We need the fixed spindle for a hose swivel on a washing robot's lid. An arm turns around it, and the wash water flows down through its middle at up to 6 bar and 6 L/min.

Heights are from the top of the aluminium base block. The base has an M16 × 1.5 thread 21 mm deep, and water reaches the spindle's lower end at the bottom of that hole. Two 6805 bearings (25 mm bore, 7 wide) sit at heights 4 to 11 and 36 to 43. Above them a rotary union screws in with a G1/4 thread 10 mm long; its base is a hexagon, 24 mm across flats and 27.7 mm over its corners. The union is tightened from below with a 6 mm hexagon key. The arm's sleeve, 52 mm across, starts at height 3.5 and is already on when the spindle is screwed into the base.

The hose pulls the arm with 30 N, 632 mm from the axis. 200 a year.

Water, threads and bearing seats in one slim piece call for turned stainless; I use 303 because it cuts freely. The stock is 30 mm hexagon bar, so the spanner flats come free. They are left 3 mm high under the sleeve, where a thin spanner still reaches them.

Above the flats a 28 mm collar ends at height 4 and carries the lower bearing. The 25 mm seat runs on to 43.1, so the union's base traps the upper bearing without squeezing it.

An 8 mm bore goes right through. It passes the 6 mm key, which is 6.9 mm over its corners, and the water flows at about 2 m/s.

The weakest section is the thread relief, 13.6 mm outside and 8 mm inside. The hose's 30 × 0.632 = 19 N m gives 87 MPa there, less than half of what 303 yields at. The stud is 18.5 mm long, which leaves the water a way in beneath it. Its thread is parallel, and if it went in dry, water at 6 bar would climb it and come out under the flats. So the stud goes in with anaerobic thread sealant, which also keeps the turning arm from working it loose. Between stainless and aluminium it cures slowly, so it gets a day before the water is turned on.

The model, in build123d:

```python
"""Swivel post. Hollow spindle. A 6 mm key tightens the union through it; a thin spanner takes its hexagon under the sleeve"""

from collections import namedtuple
from math import cos, radians, sin, sqrt
from build123d import *

PITCH = {3: 0.5, 4: 0.7, 5: 0.8, 6: 1, 8: 1.25, 10: 1.5}
G14 = 13.157
G14_PITCH = 1.337
BEARINGS = {6001: (12, 17.1, 28, 8), 6201: (12, 18.4, 32, 10), 6804: (20, 23.8, 32, 7), 6805: (25, 28.8, 37, 7), 6900: (10, 13.8, 22, 6)}  # sealed (2RS): bore, inner ring, outside, width
LEAD_IN = 0.5
TIGHT = 0.01
POST_THREAD = 16
POST_STUD = 18.5  # goes in with anaerobic thread sealant, against water at 6 bar
POST_HEX = (30, 3)
POST_COLLAR = (28, 4)
POST_TOP = 43.1
POST_WATERWAY = 8
Z = Vector(0, 0, 1)
Bore = namedtuple("Bore", "at along d depth thread thread_depth pitch", defaults=(0, 0, 0))


def polar(radius, angle):
    return radius * cos(radians(angle)), radius * sin(radians(angle))


def outline(points, radius=0):
    with BuildSketch() as sketch:
        Polygon(*[tuple(p)[:2] for p in points], align=None)
        if radius:
            fillet(sketch.vertices(), radius)
    return sketch.sketch


def half_section(*points):
    """(radius, z) corners of a round piece."""
    return Plane.XZ * outline(points)


def hexagon(across):
    return outline([polar(across / sqrt(3), 60 * k) for k in range(6)])


def tapped(at, along, size, depth, through=False, pitch=None):
    """A tapped hole; a blind one is drilled three pitches deeper."""
    pitch = pitch or PITCH[size]
    return Bore(at, along, round((size - pitch) * 20) / 20, depth if through else depth + 3 * pitch, size, depth, pitch)


def cut(bores):
    """Cuts holes in the piece that is being built; each starts a little outside its face."""
    tools = []
    for bore in bores:
        start = Plane(Vector(bore.at) - Vector(bore.along) * LEAD_IN, z_dir=bore.along)
        tools.append(Solid.make_cylinder(bore.d / 2, bore.depth + LEAD_IN, start))
        if bore.thread:
            tools.append(Solid.make_cylinder(bore.thread / 2, bore.thread_depth + LEAD_IN, start))
    add(tools, mode=Mode.SUBTRACT)


def stepped(*steps):
    """Corners of a shaft from (diameter, from, to) steps, with a lead-in at both ends and on the edge of every real shoulder."""
    corners = []
    for k, (d, a, b) in enumerate(steps):
        rises, falls = k == 0 or steps[k - 1][0] < d - 1.5, k == len(steps) - 1 or steps[k + 1][0] < d - 1.5
        corners += [(d / 2 - LEAD_IN, a), (d / 2, a + LEAD_IN)] if rises else [(d / 2, a)]
        corners += [(d / 2, b - LEAD_IN), (d / 2 - LEAD_IN, b)] if falls else [(d / 2, b)]
    return corners


def shaft_section(corners):
    return half_section((0, corners[0][1]), *corners, (0, corners[-1][1]))


POST_RELIEF = (13.6, 2.5)
POST_LINE = stepped((POST_THREAD, -POST_STUD, 0), (POST_COLLAR[0], 0, POST_COLLAR[1]), (BEARINGS[6805][0] + TIGHT, POST_COLLAR[1], POST_TOP))
POST_HOLES = [Bore((0, 0, POST_TOP), -Z, POST_WATERWAY, POST_TOP + POST_STUD), tapped((0, 0, POST_TOP), -Z, G14, 12, pitch=G14_PITCH)]

with BuildPart() as part:
    extrude(hexagon(POST_HEX[0]), POST_HEX[1])
    revolve(shaft_section(POST_LINE), Axis.Z)
    revolve(half_section((POST_RELIEF[0] / 2, -POST_RELIEF[1]), (POST_THREAD, -POST_RELIEF[1]), (POST_THREAD, 0), (POST_RELIEF[0] / 2, 0)), Axis.Z, mode=Mode.SUBTRACT)
    cut(POST_HOLES)

result = part.part
```
